Design the blade for the anticlockwise propellers of a toy quadcopter, seen from above. Two blades make a propeller, and each swings freely on a post so that it folds and gives way when it hits something.

Datum: the blade's pivot axis, and the top of the lower hub plate as height 0.

- Post: Ø3.1, 6.5 from the rotor axis. The upper hub plate is at height 2.2.
- A stop rib crosses the hub 3.23 from the pivot, on the rotor's side. The blade must lie against it when swung 90° either way.
- Body flank: 66 from the rotor axis.
- Arm below: height −3.9 within 10 of the rotor axis, −6.9 beyond.
- When folded, another arm lies above, at height 4.3.
- Lift per propeller: 0.41 N at 6,900 rpm in hover, about 0.69 N at 8,900 rpm at most.
- Four per craft, 800,000 a year.

A blade that strikes furniture should bend and spring back, so I mould it in PP. The tip reaches 62.8 mm from the rotor axis, about 3 mm short of the body.

The chord is widest near the root, 14.3 mm at 13 mm from the pivot, and narrows to 7.3 mm near the tip. The pitch falls from 16° to 8° over the same length, because the outer sections move faster. The section has 6% camber, a round nose and a 0.3 mm tail, and is 1.2 mm thick at the root and 0.9 mm near the tip.

The eye is 2 mm thick, with 0.1 mm free above and below, and its 3.35 mm hole swings easily on the post. Straight flanks 3.2 mm from the pivot lie along the stop rib at 90°.

A flat on the eye's end keeps the gate's scar off the hub. It leaves 0.98 mm behind the post. The blade weighs about 0.5 g and pulls 14 N at 8,900 rpm, roughly 3.6 MPa in shear there.

The part in build123d (millimetres):

```python
"""Anticlockwise blade, from its pivot along x. The brief's height 0, the top of the lower hub plate, is z = 19.7 (HUB_TOP) here."""

import math
from build123d import *

DRAFT = 0.75
PLAY = 0.1
GATE_FLAT = 0.55                # a flat on a blade's eye that keeps the gate's scar off the hub
HUB_TOP = 19.7
CAP_LOW = 21.9
BLADE_POST = 3.1
EYE_R = 3.2
CAMBER = 0.06
BLADE_EDGE = 0.3
AEROFOIL = [(0, 0), (0.05, 0.76), (0.15, 0.95), (0.35, 1), (0.65, 1), (0.85, 0.88), (1, 0)]        # shares of the chord and of the thickness
BLADE_ROWS = [(2.5, 2.6, 20.8, -2.6, 20.8, 1.2), (4.5, 3.2, 20.8, -3.9, 20.5, 1.2), (7, 4.4, 21.0, -5.4, 19.1, 1.2),
              (10, 5.3, 21.1, -7.0, 17.7, 1.2), (13, 5.4, 21.1, -8.3, 17.1, 1.2), (16, 5.3, 21.0, -8.1, 17.1, 1.1),
              (28, 4.9, 20.4, -6.6, 17.4, 1.0), (43, 4.4, 19.4, -4.7, 17.6, 0.9), (54, 3.9, 18.6, -3.3, 17.6, 0.9),
              (55.5, 3.4, 18.5, -2.8, 17.6, 0.9), (56.3, 2.4, 18.3, -1.8, 17.7, 0.9)]


def shifted(points, inset, closed=True):
    """The corners of an anticlockwise outline, moved inward."""
    corners, moved = [Vector(*p[:2]) for p in points], []
    for k, here in enumerate(corners):
        before = here - corners[k - 1] if closed or k else corners[1] - here
        after = corners[(k + 1) % len(corners)] - here if closed or k + 1 < len(corners) else before
        a, b = (Vector(-way.Y, way.X).normalized() for way in (before, after))
        moved.append(here + (a + b) * (inset / (1 + a.dot(b))))
    return moved


def outline(points, inset=0.0):
    """A face within anticlockwise corners (x, y) or (x, y, radius)."""
    corners, bends = shifted(points, inset), []
    for k, here in enumerate(corners):
        a, b = (here - corners[k - 1]).normalized(), (corners[(k + 1) % len(corners)] - here).normalized()
        turn = math.atan2(a.cross(b).Z, a.dot(b))
        radius = max(points[k][2] - math.copysign(1, turn) * inset, 0.3) if len(points[k]) > 2 else 0
        run = radius * math.tan(abs(turn) / 2)
        bends.append((here - a * run, a, here + b * run))
    edges = []
    for k, (start, way, end) in enumerate(bends):
        if (start - bends[k - 1][2]).length > 1e-6:
            edges.append(Edge.make_line(bends[k - 1][2], start))
        if (end - start).length > 1e-6:
            edges.append(Edge.make_tangent_arc(start, way, end))
    return Face(Wire(edges))


def oblong(x0, x1, y0, y1, radius=0):
    return [(*p, radius) if radius else p for p in ((x0, y0), (x1, y0), (x1, y1), (x0, y1))]


def prism(points, z0, z1, inset=0.0, draft=DRAFT):
    """An outline drawn from z0 to z1; the draft narrows it on the way."""
    face, way = outline(points, inset), Vector(0, 0, abs(z1 - z0))
    solid = Solid.extrude_taper(face, way, draft) if draft else Solid.extrude(face, way)
    return Pos(0, 0, z0) * (solid if z1 > z0 else solid.mirror(Plane.XY))


def block(x0, x1, y0, y1, z0, z1, draft=0, radius=0):
    return prism(oblong(*sorted((x0, x1)), *sorted((y0, y1)), radius), z0, z1, draft=draft)


def peg(x, y, d, z0, z1, draft=DRAFT):
    """A round boss or hole of diameter d at z0; the draft narrows it toward z1."""
    plane, length = Plane((x, y, z0), x_dir=(1, 0, 0), z_dir=(0, 0, z1 - z0)), abs(z1 - z0)
    taper = length * math.tan(math.radians(draft))
    return Solid.make_cone(d / 2, d / 2 - taper, length, plane) if draft else Solid.make_cylinder(d / 2, length, plane)


def camber(row, share):
    """The point (x, y, z) on a blade's mean line, share of the chord behind the leading edge."""
    x, y0, z0, y1, z1, _ = row
    return Vector(x, y0 + (y1 - y0) * share, z0 + (z1 - z0) * share + 4 * CAMBER * (y0 - y1) * share * (1 - share))


way = 1

sections, low, top = [], HUB_TOP + PLAY, CAP_LOW - PLAY
for row in BLADE_ROWS:
    skins = [[camber(row, share) + (0, 0, side * max(row[5] * full, BLADE_EDGE) / 2) for share, full in AEROFOIL] for side in (1, -1)]
    nose = Edge.make_three_point_arc(skins[1][0], camber(row, 0) + (0, BLADE_EDGE / 3, 0), skins[0][0])
    sections.append([Edge.make_spline(skins[0]), Edge.make_line(skins[0][-1], skins[1][-1]), Edge.make_spline(skins[1][::-1]), nose])
with BuildPart() as part:
    add(Solid.make_loft([Wire(edges) for edges in sections], ruled=True))
    add(prism([(-EYE_R, -EYE_R, EYE_R), (5.5, -EYE_R, 8), (11.4, 0, 1), (5.5, EYE_R, 8), (-EYE_R, EYE_R, EYE_R)], low, top, draft=0))
    add([peg(0, 0, BLADE_POST + 0.25, low, top, 0), block(-5, GATE_FLAT - EYE_R, -3, 3, low, top)], mode=Mode.SUBTRACT)
    if way < 0:
        mirror(about=Plane.XZ, mode=Mode.REPLACE)

result = part.part
```
